An unmanned helicopter's motor drives a belt pulley with a freewheel inside; this upright shaft takes the torque from the freewheel to the main rotor's gear. Heights are from the lower deck's top face.

- Bearings 10 × 22 × 6 lie in both decks, at −6 to 0 and 76 to 82.
- The freewheel fills 2 to 28, on a 2 mm ring of 17 outside diameter. It needs 0.2 end play. Its two ball bearings and its sprags all take a 15 mm shaft.
- The sprags run directly on the shaft and dent anything softer than about 60 HRC.
- The gear has 54 teeth, module 2, 20 degrees, face 52 to 72, with its axis 69 away; the ratio is 3.6.
- A belt passes at 36.5 to 45.5, its back 10.5 from this axis.
- Torque 8.3 N m, 13.9 at peak, at 4,600 rpm.
- 200 a year.

The ratio fixes the pinion at 54 / 3.6 = 15 teeth. I cut it on the shaft, since a separate pinion would need a key or press fit in the 4 mm between a 17 mm shaft and the tooth roots.

The sprags need a hard track and the teeth a tough core, so the steel is 16MnCr5: turned and hobbed soft, case-hardened, then ground on the journals and the 15 mm step. That step ends at a shoulder at 28.2, which leaves the freewheel its 0.2 of play.

Above it the shaft is 17 mm thick and clears the passing belt by 10.5 − 8.5 = 2 mm. Both necks beside the pinion are thinner than its 25 mm root circle, so the hob runs out freely. The pinion is 22 wide and overlaps the gear by 1 mm at each side.

Each ground seat ends in a relief groove at its shoulder, at 2, 28.2 and 76, turned 1 mm wide and 0.2 deep before hardening. In a plain corner the grinding wheel would leave a rounding, and one of 0.3 could hold the square-edged 2 mm ring up to 0.3 off its shoulder, more than the freewheel's whole play. The groove's own corners are rounded by 0.15, which stays below the seat.

Torsion is highest in the groove at 28.2, which leaves 14.6 mm: 16 × 13,900 / (π × 14.6³) = 23 MPa.

The part in build123d (millimetres):

```python
"""Countershaft. The pinion is cut on it; the sprags and their two bearings run on its ground 15 mm step.
The solid's z = 0 is the pinion's middle, 62 above the lower deck's top face, and z is up; the _Z constants are heights above the ground."""

import math
from build123d import *

def cos(degrees):
    return math.cos(math.radians(degrees))


def tan(degrees):
    return math.tan(math.radians(degrees))


LEAD = 0.4  # lead-in of seats and shaft ends
BEARING = {"6002": (15, 32, 9), "6802": (15, 24, 5), "6806": (30, 42, 7), "6900": (10, 22, 6), "6901": (12, 24, 6),
           "6800": (10, 19, 5), "688": (8, 16, 5), "685": (5, 11, 5)}  # bore, outside, width
SIDES = (-1, 1)  # right, left


def chamfered(profile):
    """The points (r, z) of a profile; a third number is the chamfer of that corner."""
    points = []
    for k, corner in enumerate(profile):
        here = Vector(corner[:2])
        if len(corner) == 2:
            points.append(corner)
        for neighbour in (profile[k - 1], profile[(k + 1) % len(profile)]) * (len(corner) - 2):
            point = here + (Vector(neighbour[:2]) - here).normalized() * corner[2]
            points.append((point.X, point.Y))
    return points


def section(profile):
    """The half section of a turned piece, to be revolved about z."""
    with BuildSketch(Plane.XZ) as half:
        with BuildLine():
            Polyline(*chamfered(profile), close=True)
        make_face()
    return half.sketch


MODULE = 2
PINION_TEETH = 15
BACKLASH = 0.15
LOWER_DECK_Z, UPPER_DECK_Z = 398, 474  # the faces that look at each other
MAIN_BELT_Z, GEAR_Z = 413, 460
GEAR_WIDTH = 20
COUNTER_D = BEARING["6900"][0] + 0.01  # tight in its bearings
CLUTCH_BORE = 15
CLUTCH_RACE = (32, 26)
CLUTCH_Z, CLUTCH_FLOAT = MAIN_BELT_Z - CLUTCH_RACE[1] / 2, 0.2  # the race's foot, and its end play on the countershaft
COUNTER_SHOULDER_Z = CLUTCH_Z + CLUTCH_RACE[1] + CLUTCH_FLOAT


def gear_outline(teeth):
    """Involute teeth, 20 degrees; the first one lies on +x."""
    pitch = MODULE * teeth / 2
    base, root, tip = pitch * cos(20), pitch - 1.25 * MODULE, pitch + MODULE

    def flank(radius, side, turn):
        pressure = math.acos(min(base / radius, 1))
        half = math.pi / (2 * teeth) - BACKLASH / (2 * pitch) + tan(20) - math.radians(20) - math.tan(pressure) + pressure
        return radius * math.cos(turn + side * half), radius * math.sin(turn + side * half)

    foot = max(base, root)
    radii = [foot + (tip - foot) * k / 2 for k in range(3)]
    with BuildSketch() as outline:
        with BuildLine():
            for k in range(teeth):
                turn, following = 2 * math.pi * k / teeth, 2 * math.pi * (k + 1) / teeth
                for side in SIDES:
                    ThreePointArc(*[flank(r, side, turn) for r in radii])
                    if foot > root:
                        Line(flank(root, side, turn), flank(foot, side, turn))
                Line(flank(tip, -1, turn), flank(tip, 1, turn))
                Line(flank(root, 1, turn), flank(root, -1, following))
        make_face()
    return outline.sketch


SEAT_RELIEF, RELIEF_ROUND = (1, 0.2), 0.15  # the groove at a ground seat's shoulder: its width and depth, and the rounding of its floor


def relief(seat, shoulder, side):
    """The groove's points from the seat to its shoulder; the seat lies below the shoulder (-1) or above it (1)."""
    width, depth = SEAT_RELIEF
    return [(seat, shoulder + side * width), (seat - depth, shoulder + side * width), (seat - depth, shoulder)]


PINION_TIP, PINION_WIDTH = MODULE * (PINION_TEETH + 2) / 2, GEAR_WIDTH + 2
COUNTERSHAFT_PROFILE = [(0, LOWER_DECK_Z - BEARING["6900"][2]), (COUNTER_D / 2, LOWER_DECK_Z - BEARING["6900"][2], LEAD), *relief(COUNTER_D / 2, CLUTCH_Z, -1),
                        (CLUTCH_BORE / 2, CLUTCH_Z, LEAD), *relief(CLUTCH_BORE / 2, COUNTER_SHOULDER_Z, -1),
                        (8.5, COUNTER_SHOULDER_Z), (8.5, GEAR_Z - PINION_WIDTH / 2, 1), (PINION_TIP, GEAR_Z - PINION_WIDTH / 2),
                        (PINION_TIP, GEAR_Z + PINION_WIDTH / 2), (6.8, GEAR_Z + PINION_WIDTH / 2, 1), (6.8, UPPER_DECK_Z), *relief(COUNTER_D / 2, UPPER_DECK_Z, 1)[::-1],
                        (COUNTER_D / 2, UPPER_DECK_Z + BEARING["6900"][2], LEAD), (0, UPPER_DECK_Z + BEARING["6900"][2])]
COUNTERSHAFT_PROFILE = [(r, z - GEAR_Z, *rest) for r, z, *rest in COUNTERSHAFT_PROFILE]

with BuildPart() as shaft:
    revolve(section(COUNTERSHAFT_PROFILE), Axis.Z)
    floors = [seat / 2 - SEAT_RELIEF[1] for seat in (COUNTER_D, CLUTCH_BORE)]
    fillet([edge for edge in shaft.edges().filter_by(GeomType.CIRCLE) if any(abs(edge.radius - r) < 0.01 for r in floors)], RELIEF_ROUND)
    extrude(gear_outline(PINION_TEETH), amount=80, both=True, mode=Mode.INTERSECT)

result = shaft.part
```
